In a mixer cartridge this slider moves a 26 mm ceramic disc 2.4 mm either side of centre along x. Heights are from the disc's top face. The disc has two 3.5 mm holes, 2.5 mm deep, at y ±9 mm. Above, a glass-filled PPS holder bears down on the slider at 2.5 mm, through two runners 2 mm high that stand 12.2 mm apart and lie within a 24 mm circle. Over them is a well 15.6 mm long and 12.2 mm wide, its corners rounded to a radius of 2.7 mm. A round-ended metal toe, 5 mm in diameter and 5 mm wide, reaches down into the well with its centre about 9 mm up, and pushes with up to 100 N. The parts are greased and may reach 70 °C. 60,000 are needed yearly.

Acetal slides well against PPS and metal, and one moulding can hold every guide and key.

A flange 24 mm across and 2.5 mm thick takes the runners' load. Two pegs under it, 3.4 mm in diameter and 2 mm long, drive the disc with slight play, so the ceramic is not wedged.

The toe works in a closed socket, 5 x 6.4 mm at its floor, in a tower 8.5 mm high. The tower is 10.4 mm long: half of that plus 2.4 mm of travel is 7.6 mm, inside the well's 7.8 mm. The walls round the socket are 2.7 mm thick at its floor and, with draft on both faces, 2.5 mm at the top.

The tower is short for guiding, so two rails 20 mm long run between the runners with 0.1 mm a side. They limit how far the slider can skew. At 1.8 mm high they stay below the runners' full height.

The part in CadQuery (millimetres):

```python
"""Disc carrier."""

import cadquery as cq

EDGE_R = 0.6
DRAFT = 0.6
PLAY = 0.2  # between moulded pieces
DOG_Y, DOG_D, DOG_H = 9, 3.4, 2
CARRIER_D, CARRIER_T, TOWER_L, TOWER_H, FORK_W, RAIL_L, RAIL_W, RAIL_H = 24, 2.5, 10.4, 8.5, 6.4, 20, 1.8, 2
GUIDE_W = 12.2
GUIDE_R = 2.7
TOE_D = 5
DOGS = [(0, DOG_Y), (0, -DOG_Y)]


def level(z):
    return cq.Workplane("XY", origin=(0, 0, z))


def rounded(length, width, radius):
    return cq.Sketch().rect(length, width).vertices().fillet(radius)


# the tower takes the metal toe
tower = (
    level(CARRIER_T)
    .placeSketch(rounded(TOWER_L, GUIDE_W - 2 * PLAY, GUIDE_R - PLAY))
    .extrude(TOWER_H, taper=DRAFT)
)

# rails between the holder's runners
rails = (
    level(CARRIER_T)
    .rarray(1, GUIDE_W - PLAY - RAIL_W, 1, 2)
    .rect(RAIL_L, RAIL_W)
    .extrude(RAIL_H - PLAY)
    .edges("|Z")
    .fillet(EDGE_R)
)

toe = (
    level(CARRIER_T)
    .placeSketch(rounded(TOE_D, FORK_W, 0.8))
    .extrude(TOWER_H, taper=-DRAFT)
)

carrier = (
    level(0)
    .circle(CARRIER_D / 2)
    .extrude(CARRIER_T)
    .union(tower)
    .union(rails)
    .cut(toe)
    .faces("<Z")
    .workplane(origin=(0, 0, 0))
    .pushPoints(DOGS)
    .circle(DOG_D / 2)
    .extrude(DOG_H, taper=DRAFT)
)

result = carrier
```
